An encoder's glass disc turns on a small spindle in two 608 ball bearings (8 × 22 × 7 mm). Something must hold their inner rings apart.

- The spindle is 8.005 mm where the bearings sit, and both are pressed on.
- The inner rings are about 12.5 mm across at their faces. The outer rings and shields must not be touched.
- There is room for up to 5 mm between the bearings.
- A spring on one outer ring preloads the pair with 25 N, which passes from one inner ring to the other through this part. Fitting the coupling adds up to 120 N.
- A tilted ring makes the disc wobble.
- Speed 2,000 rpm, temperature up to 105 °C, 3,000 a year.

The preload reaches the second bearing through this ring, so its two faces matter more than anything else on it. It is turned from stainless 303 and parted off, and both faces are then ground parallel, so neither bearing is tilted.

It is 4 mm long, which sets the bearing centres 11 mm apart and steadies the disc better than two bearings side by side. The 11.5 mm outside stays within the 12.5 mm inner rings, clear of shields and outer rings. The 8.2 mm bore slides over the 8.005 mm spindle, so the ring lines up on the bearing faces and not on the shaft.

Stress is no concern: 145 N on π/4 × (11.5² - 8.2²) = 51 mm² is under 3 MPa.

CAD program (CadQuery, mm):

```python
"""Bearing spacer."""

import cadquery as cq

SPACER_BORE, SPACER_LEN = 8.2, 4  # between the inner rings of the two 608 bearings
NOSE_RING_D = 11.5

result = (
    cq.Workplane("XY")
    .circle(NOSE_RING_D / 2)
    .circle(SPACER_BORE / 2)
    .extrude(SPACER_LEN)
)
```
